Under the deck of a wafer prealigner, this part carries the spindle's bearings and a seal gland that clears the spindle by only 0.04. Datum: spindle axis, deck's underside, z up; sizes in mm.
- Deck: 8 thick, bore 52 H7, M4 screws from above on a 75 circle.
- Upper bearing, 35 x 10, from z 22, on the gland's 3 thick flange. Its cap has M2.5 screws on a 43 circle.
- Lower bearing, 28 x 8, from z -34, floating.
- Gland, inserted from above: O-rings at z -21.5 and 5, 28.6 and 30.6 across on the gland before they are squeezed, sealing in bores of 28 and 30.
- Seats in line within 0.013.
- M5 ports: vacuum elbow at +y, z -15, turned by spanner; air filters at -x, z -25 and 15.5.
- Motor housing, bore 50, meets it at z -34: M3 screws on a 58 circle, 0.34 N m.
- Each of the three screw circles: four screws, at 45 degrees to x and y.
- 60 a year.

Everything here serves the 0.04 mm gap: both bearings and the gland must share one axis. The bores therefore only narrow downward, 35, 31, 30 and 28 mm, and all are cut from the top in one chucking.

The steps also protect the O-rings. The lower one passes the vacuum port in the 30 mm bore with 0.7 mm to spare, and the upper passes an air hole in the 31 mm mouth with 0.2. Short cones then close them.

The part is turned from 6061-T6, milled for its ports and anodised. A 51.97 mm pilot centres it in the deck, and a 49.97 mm spigot centres the motor housing. The body is 66 mm across, which leaves 2.5 mm outside the M3 threads. Torque is slight: 0.34 / (4 x 0.0375) = 2.3 N on each deck screw.

The elbow sits on a flat 40.6 mm wide that runs out downward, so a spanner can swing.

The part in OpenSCAD (millimetres):

```openscad
// Spindle housing. The seats of both bearings and the gland are bored from the top in one chucking.
// The part's z = 0 is the face that meets the motor housing, 34 under the deck's underside.
// Heights in the constants count from the prealigner's foot, 110 under the deck's underside.

$fn = 96;
BODY_FN = 192;  // facets of the turned body
eps = 0.01;

SLIP = 0.03;  // comes off a pilot that slides into an H7 bore
BORE_PLAY = 0.015;  // G6 bore, in which the floating outer ring and the gland's h5 lands slide
EDGE = 0.5;  // chamfer on handled edges and lead-ins
DRILL_POINT = 0.3;  // length of a 118 degree point, in diameters
PITCH = [[2.5, 0.45], [3, 0.5], [5, 0.8]];
BEARING_CAP_SCREW = [2.5, 6];  // thread, its depth
MOTOR_SCREW = [3, 7];
BASE_T = 10;
SUPPORT_H = 100;
DECK_T = 8;
DECK_Z = BASE_T + SUPPORT_H;
DECK_TOP = DECK_Z + DECK_T;
UPPER_BEARING = [17, 35, 10];  // 6003-2RS: bore, outside, width
LOWER_BEARING = [12, 28, 8];  // 6001-2RS
UPPER_BEARING_Z = 132;
LOWER_BEARING_Z = 76;
UPPER_BEARING_TOP = UPPER_BEARING_Z + UPPER_BEARING[2];
HOUSING_D = 66;
HOUSING_Z = LOWER_BEARING_Z;
HOUSING_TOP = UPPER_BEARING_TOP + 1;
FLANGE_D = 84;
FLANGE_T = 8;
FLANGE_PCD = 75;
PILOT_D = 52;
PILOT_LEAD = 1;
NOSE_D = 51;
SPIGOT_H = 2;
CAP_PCD = 43;
// M5 ports
PORT_Z = 95;
PORT_FACE_Y = 26;
PORT_DEPTH = 5.5;
PASSAGE_D = 2.5;
// the flat ends so far over the port, and runs out downward
PORT_FLAT_W = 42;
PORT_FLAT_R = 7;
SPANNER_ROOM = 12;
GLAND_FLANGE_T = 3;
GLAND_LANDS = [LOWER_BEARING[1], 30];
// the cone under the vacuum port that squeezes the gland's lower O-ring
BORE_STEP_Z = 91;
BORE_STEP_L = 2.5;
// the gland's upper O-ring passes the upper air filter's hole untouched in this mouth, and the cone at its foot squeezes the ring
BORE_MOUTH_D = 31;
BORE_MOUTH_Z = 122;
BORE_MOUTH_L = 1.5;
BREATHER_SEATS = [[HOUSING_D, 85], [NOSE_D, 125.5]];  // housing's diameter, height: one between each bearing and the gap
BREATHER_SPOT_D = 10;
BREATHER_SPOT_DEPTH = 1;
STATOR_D = 50;
CUP_PCD = 58;

pilot = PILOT_D - SLIP;
spigot = STATOR_D - SLIP;
flange_z = DECK_Z - FLANGE_T;
seat_z = UPPER_BEARING_Z - GLAND_FLANGE_T;
foot_z = HOUSING_Z - SPIGOT_H;
upper = UPPER_BEARING[1];
lower = GLAND_LANDS[0] + BORE_PLAY;
middle = GLAND_LANDS[1] + BORE_PLAY;

module bolt_circle(pcd, count, start = 45) {
    for (k = [0 : count - 1])
        rotate([0, 0, start + k * 360 / count])
            translate([pcd / 2, 0, 0])
                children();
}

// Half the section of a turned piece, from [diameter, height] pairs; z0 becomes its origin.
module half_section(points, z0 = 0) {
    polygon([for (p = points) [p[0] / 2, p[1] - z0]]);
}

// Holes go down from z = 0.
module flat_hole(d, depth) {
    translate([0, 0, -depth])
        cylinder(d = d, h = depth + eps);
}

module blind_hole(d, depth) {
    rotate_extrude()
        polygon([[0, -depth - DRILL_POINT * d], [d / 2, -depth], [d / 2, eps], [0, eps]]);
}

module tapped_hole(m, depth) {
    pitch = lookup(m, PITCH);
    flat_hole(m, depth);
    blind_hole(m - pitch, depth + 3 * pitch);
}

module screw_hole(screw) {
    tapped_hole(screw[0], screw[1]);
}

// The elbow's seat, with room for a spanner from below and from both sides.
module port_flat() {
    translate([0, PORT_FACE_Y + FLANGE_D / 2, PORT_Z + SPANNER_ROOM - HOUSING_Z - PORT_FLAT_W / 2])
        rotate([90, 0, 0])
            linear_extrude(FLANGE_D / 2)
                offset(r = PORT_FLAT_R)
                    square(PORT_FLAT_W - 2 * PORT_FLAT_R, center = true);
}

module port() {
    translate([0, PORT_FACE_Y, PORT_Z - HOUSING_Z])
        rotate([-90, 0, 0]) {
            tapped_hole(5, PORT_DEPTH);
            flat_hole(PASSAGE_D, PORT_FACE_Y);
        }
}

module breather(d, z) {
    seat_r = d / 2 - BREATHER_SPOT_DEPTH;
    translate([-seat_r, 0, z - HOUSING_Z])
        rotate([0, -90, 0]) {
            cylinder(d = BREATHER_SPOT_D, h = 2 * BREATHER_SPOT_DEPTH);
            tapped_hole(5, PORT_DEPTH);
            flat_hole(PASSAGE_D, seat_r);
        }
}

module body() {
    rotate_extrude($fn = BODY_FN)
        half_section([
            [lower + 2 * EDGE, foot_z], [spigot - 2 * EDGE, foot_z], [spigot, foot_z + EDGE], [spigot, HOUSING_Z],
            [HOUSING_D, HOUSING_Z], [HOUSING_D, flange_z], [FLANGE_D, flange_z], [FLANGE_D, DECK_Z],
            [pilot, DECK_Z], [pilot, DECK_TOP], [NOSE_D, DECK_TOP + PILOT_LEAD], [NOSE_D, HOUSING_TOP],
            [upper + 2 * EDGE, HOUSING_TOP], [upper, HOUSING_TOP - EDGE], [upper, seat_z],
            [BORE_MOUTH_D, seat_z], [BORE_MOUTH_D, BORE_MOUTH_Z + BORE_MOUTH_L], [middle, BORE_MOUTH_Z],
            [middle, BORE_STEP_Z + BORE_STEP_L], [lower, BORE_STEP_Z], [lower, foot_z + EDGE]
        ], HOUSING_Z);
}

module housing() {
    difference() {
        body();
        port_flat();
        port();
        for (seat = BREATHER_SEATS)
            breather(seat[0], seat[1]);
        translate([0, 0, DECK_Z - HOUSING_Z])
            bolt_circle(FLANGE_PCD, 4)
                flat_hole(4, FLANGE_T + eps);
        translate([0, 0, HOUSING_TOP - HOUSING_Z])
            bolt_circle(CAP_PCD, 4)
                screw_hole(BEARING_CAP_SCREW);
        bolt_circle(CUP_PCD, 4)
            rotate([180, 0, 0])
                screw_hole(MOTOR_SCREW);
    }
}

housing();
```
